A slurry pump's discharge pipe has to be bolted down on the pump's casing. Please design its foot, 40 a year.

From the outlet's centre: the casing's top is flat, with a 72 mm opening. An O-ring lies round it in a groove from 79 to 87 mm in diameter. Two M10 screws come down at 62 mm to either side, with 20 mm washers. The pipe that stands on the foot is 88.9 mm outside and 80.9 mm inside, and is joined to it for good. It leans 12 degrees from square, at right angles to the line of the screws.

The pump gives up to 3 bar. A dragging hose pulls sideways with up to 500 N, about 150 mm above the casing. Sand passes through all the time.

With only two screws, the shape that wastes least is a lozenge: 108 mm across the pipe and about 181 mm along the screws. It is laser cut from 12 mm S235, and the 11 mm screw holes are drilled.

The opening is 76 mm. It has to stay under 79 mm to cover the O-ring's groove, and over 72 mm so that the casing's edge lies free. It also steps gently toward the pipe's bore. Between the pipe and each washer 7.5 mm remain for the weld.

The pressure lifts with 0.3 MPa × 5,940 mm² = 1.8 kN, half on each screw. The hose adds up to 75 N m / 62 mm = 1.2 kN on one of them. Over the 17 mm from pipe to screw that bends the plate with about 20 MPa. Strength alone would allow less than 12 mm, but the face must stay flat on its O-ring after the pipe is welded on.

The model, in OpenSCAD:

```openscad
// Riser flange.

$fn = 96;

SIDES = [-1, 1];  // left, right
CLEAR_10 = 11;  // M10, ISO 273 medium
OUTLET_D = 82;
RISER_BOLTS = [for (side = SIDES) [0, side * 62]];
RISER_FLANGE_T = 12;

SHOULDER = [54, 32];  // sharp corner at each side
SHOULDER_R = 40;
TIP_Y = 100;  // sharp corner at each end
TIP_R = 16;

eps = 0.01;

module outline() {
    // angle between a sloping edge and the y axis
    slope = atan(SHOULDER.x / (TIP_Y - SHOULDER.y));

    hull()
        for (y = SIDES) {
            for (x = SIDES)
                translate([x * (SHOULDER.x - SHOULDER_R),
                           y * (SHOULDER.y - SHOULDER_R * tan(slope / 2))])
                    circle(r = SHOULDER_R, $fn = 360);
            translate([0, y * (TIP_Y - TIP_R / sin(slope))])
                circle(r = TIP_R, $fn = 360);
        }
}

module flange() {
    difference() {
        linear_extrude(RISER_FLANGE_T)
            outline();

        translate([0, 0, -eps])
            cylinder(r = OUTLET_D / 2 - 3, h = RISER_FLANGE_T + 2 * eps, $fn = 180);

        for (p = RISER_BOLTS)
            translate([p.x, p.y, -eps])
                cylinder(d = CLEAR_10, h = RISER_FLANGE_T + 2 * eps);
    }
}

flange();
```
